On top of our outdoor arrester a ring of silicone seals the core. It lies open in the upper face of the end fitting, between 30 and 46 mm from the axis, and needs a shield against sun, birds and tools.

The fitting's face is flat and 110 mm across. A terminal screws into its centre with 100 N m. The terminal's shoulder is 30 mm across, with a 20 mm plain neck below it and a small radius in the corner; the shoulder can hold your part down. Keep it to 4 mm thick at most, or the terminal loses too much thread. The part is live and sits in coastal air. 2,000 a year.

A flat disc is enough: 110 mm across, so it ends flush with the fitting and covers the whole seal. It is laser-cut from 5052 aluminium, which stands up to salt air and suits the aluminium on both sides of it. Tumbling takes the burr off the live edge.

The thickness is 2 mm, half of what the thread allows. The terminal's 100 N m give roughly 25 kN on the ring under the shoulder, about 70 MPa, which the sheet bears without yielding.

The centre hole is 20.8 mm. It centres the disc on the 20 mm neck and clears the radius in the corner, so the shoulder seats flat. No other fastening is needed.

CAD program (FreeCAD, mm):

```python
"""Cover."""

import FreeCAD as App
import Part
from FreeCAD import Vector

COVER_T = 2
COVER_HOLE = 20.8  # centres on the terminal's neck and clears its root radius
TRUNK_D = 110

cover = Part.makeCylinder(TRUNK_D / 2, COVER_T)
hole = Part.makeCylinder(COVER_HOLE / 2, COVER_T + 2, Vector(0, 0, -1))

result = cover.cut(hole)
Part.show(result)
```
